A polisher's carrier head hangs on this spindle, which turns it at up to 120 rpm with 55 N m, feeds it two separate air pressures and bears 2,630 N of upward thrust and 1,315 N sideways, the latter at the pad, 105 mm below the spindle's lower face. Heights from that face: shaft seal, 50 mm bore, at 23 to 31 mm; angular contact bearings 40 × 68 × 15 mm from 35 and 230 mm, held by an M40 × 1.5 locknut; air union, 35 mm bore, from 257 to 327 mm with ports at 281 and 305 mm; 20 mm coupling from 332 mm, and the motor's shaft at 375 mm. The head's 84 mm flange, clamped by 15° backs, has air holes on the axis and 12 mm off it, and on the other side, 4 mm off, two 6 mm pins 36 mm apart; slurry mist surrounds it, and 30 are made yearly.

Everything on the spindle slides on from the top, so its diameter steps down from the flange: 50, 40, 35 and 20 mm over 357 mm. It is turned on a centre from aged 17-4PH, which resists the mist and needs no hardening afterwards that could bend it.

At the lower bearing's shoulder the side force bends it with 1,315 N × 0.14 m = 184 N m. Over the 6,000 mm³ of the 39.4 mm relief that is 31 MPa. The 20 mm end carries 55 N m at 35 MPa.

Only the seal's track and the two bearing seats are ground. Between the bearings the shaft is 1 mm thinner, so the seats stay short.

Two 4 mm passages are gun drilled from the lower face, and each ends just past its cross hole at the union, so the pressures stay apart. The locknut washer's slot lies opposite the outer passage. The pins' line is off the axis, so the head fits only with its air holes in line.

The part in build123d (millimetres):

```python
"""Head spindle. Here z = 0 is the pad's level, 105 below the spindle's lower face."""

import math
from build123d import *

RIGHT = (1, 0, 0)
LEFT = (-1, 0, 0)
REAR = (0, 1, 0)
UP = (0, 0, 1)
BOTH = (-1, 1)
CUT = Mode.SUBTRACT
SEAT_GRIP = 0.015
SMALL_SEAT_GRIP = 0.01
PIN_GRIP = 0.025
HEAD_NUT = (40, 58, 9)
FINE_PITCH = {65: 2, 40: 1.5, 25: 1.5}
TAB = {65: (1.5, 8, 3), 40: (1.25, 6, 3), 25: (1.25, 5, 2.5)}
COUPLE_Z, COUPLE_R, COUPLE_T, COUPLE_ANGLE, PASSAGE_D, PASSAGE_R, DRIVE_PIN_D, DRIVE_PIN_X, DRIVE_PIN_Y = 105, 42, 6, 15, 4, 12, 6, -4, 18
HEAD_BEARING, HEAD_BEARING_ZS, HEAD_SEAL = (40, 68, 15), (140, 335), (50, 68, 8)
UNION_ZS, UNION_SEAT_D, SPINDLE_END_D, SPINDLE_TOP = (362, 432), 35, 20, 462
AIR_PORT_ZS = (386, 410)


def ends(size):
    """From and to; a single size lies about the middle."""
    return tuple(sorted(size)) if isinstance(size, tuple) else (-size / 2, size / 2)


def rounded_path(corners, close=False):
    """Lines and arcs through corners (u, v), (u, v, radius) or (u, v, -chamfer)."""
    spots, edges, runs = [Vector(*c[:2]) for c in corners], [], []
    for k, (corner, spot) in enumerate(zip(corners, spots)):
        if len(corner) < 3 or not corner[2]:
            runs.append((spot, None, spot))
            continue
        a, b = (spots[k - 1] - spot).normalized(), (spots[(k + 1) % len(spots)] - spot).normalized()
        if corner[2] < 0:
            runs.append((spot - a * corner[2], None, spot - b * corner[2]))
            continue
        half = math.acos(a.dot(b)) / 2
        reach = corner[2] / math.tan(half)
        runs.append((spot + a * reach, spot + (a + b).normalized() * corner[2] * (1 / math.sin(half) - 1), spot + b * reach))
    for k, (start, middle, end) in enumerate(runs):
        if middle is not None:
            edges.append(Edge.make_three_point_arc(start, middle, end))
        elif start != end:
            edges.append(Edge.make_line(start, end))
        following = runs[(k + 1) % len(runs)][0]
        if (close or k < len(runs) - 1) and (following - end).length > 1e-6:
            edges.append(Edge.make_line(end, following))
    return Wire(edges)


def prism(corners, axis, span, mode=Mode.ADD):
    """An outline extruded along x (y, z), y (x, z) or z (x, y)."""
    a, b = ends(span)
    plane, way = {"x": (Plane.YZ.offset(a), RIGHT), "y": (Plane.XZ.offset(-a), REAR), "z": (Plane.XY.offset(a), UP)}[axis]
    return extrude(plane * Face(rounded_path(corners, True)), amount=b - a, dir=way, mode=mode)


def block(xs, ys, zs, r=0, axis="z", mode=Mode.ADD):
    """A rectangle extruded along the axis, with corners of radius r."""
    us, vs, span = {"x": (ys, zs, xs), "y": (xs, zs, ys), "z": (xs, ys, zs)}[axis]
    (u0, u1), (v0, v1) = ends(us), ends(vs)
    return prism([(u0, v0, r), (u1, v0, r), (u1, v1, r), (u0, v1, r)], axis, span, mode)


def turned(profile, way=UP, at=(0, 0, 0), mode=Mode.ADD):
    """A profile (radius, length) revolved about the line through at."""
    frame = Location(Plane(at, z_dir=way))
    return revolve(frame * (Plane.XZ * Face(rounded_path(profile, True))), Axis(at, way), mode=mode)


def rounds(points, way, d, length, mode=Mode.ADD, sides=0):
    """Circles (or polygons, d across flats) at the points, extruded along way."""
    with BuildSketch(*[Plane(p, z_dir=way) for p in points]) as circles:
        RegularPolygon(d / 2, sides, major_radius=False) if sides else Circle(d / 2)
    return extrude(circles.sketch, amount=length, dir=way, mode=mode)


def holes(points, way, d, depth, sides=0):
    return rounds(points, way, d, depth, CUT, sides)


def male_thread(d, pitch, tip, root):
    """Profile of a thread from its chamfered tip to the end of its relief, DIN 76."""
    way, fall = math.copysign(1, root - tip), round(0.75 * pitch, 1)
    relief = root - way * math.ceil(2 * pitch)
    return [(d / 2 - fall, tip), (d / 2, tip + way * fall), (d / 2, relief), (d / 2 - fall, relief), (d / 2 - fall, root)]


def undercut(r, shoulder, way, width=3):
    """Profile of the relief in which a ground seat, running that way, ends at its shoulder."""
    return [(r, shoulder - width * way), (r - 0.3, shoulder - width * way), (r - 0.3, shoulder)]


def seats(size):
    """A bearing's seat on its shaft, its bore in the housing, and its width."""
    return size[0] + (SEAT_GRIP if size[0] > 18 else SMALL_SEAT_GRIP), size[1] - SEAT_GRIP, size[2]


def tab_slot(d, zs):
    """The slot along a locknut's thread for its washer."""
    _, width, depth = TAB[d]
    block((-d, depth - d / 2), width, zs, width / 2, "x", CUT)


def flange_back(r):
    """The thickness of a head flange at that radius."""
    return COUPLE_T + (COUPLE_R - r) * math.tan(math.radians(COUPLE_ANGLE))


DRIVE_PIN_SPOTS = [(DRIVE_PIN_X, b * DRIVE_PIN_Y, COUPLE_Z) for b in BOTH]  # off the middle, so that the head goes on only with its passages in line
HEAD_SLOT_ZS, PASSAGE_XS = (HEAD_BEARING_ZS[1] + HEAD_BEARING[2] - 4, UNION_ZS[0] + 4), (PASSAGE_R, 0)

(seat, _, width), (lower, upper), neck, nut = seats(HEAD_BEARING), HEAD_BEARING_ZS, HEAD_SEAL[0] / 2, HEAD_NUT[0]
r, union, end, root = seat / 2, UNION_SEAT_D / 2, SPINDLE_END_D / 2, upper + width - 1.5
with BuildPart() as part:
    turned([(0, COUPLE_Z), (COUPLE_R, COUPLE_Z, -0.5), (COUPLE_R, COUPLE_Z + COUPLE_T), (neck, COUPLE_Z + flange_back(neck), 3), (neck, lower, -1.5), *undercut(r, lower, -1)[::-1], (r, lower + width + 3),
            (r - 0.5, lower + width + 5), (r - 0.5, upper - 5), (r, upper - 3), (r, root), *male_thread(nut, FINE_PITCH[nut], UNION_ZS[0], root)[::-1],
            (union, UNION_ZS[0]), (union, UNION_ZS[1], -1.5), (end, UNION_ZS[1], 1), (end, SPINDLE_TOP, -1), (0, SPINDLE_TOP)])
    for x, z, way in zip(PASSAGE_XS, AIR_PORT_ZS, (RIGHT, LEFT)):  # ring and wafer pressure
        holes([(x, 0, COUPLE_Z)], UP, PASSAGE_D, z + 3 - COUPLE_Z)
        holes([(x, 0, z)], way, PASSAGE_D - 1, UNION_SEAT_D)
    holes(DRIVE_PIN_SPOTS, UP, DRIVE_PIN_D - PIN_GRIP, 12)
    tab_slot(nut, HEAD_SLOT_ZS)

result = part.part
```
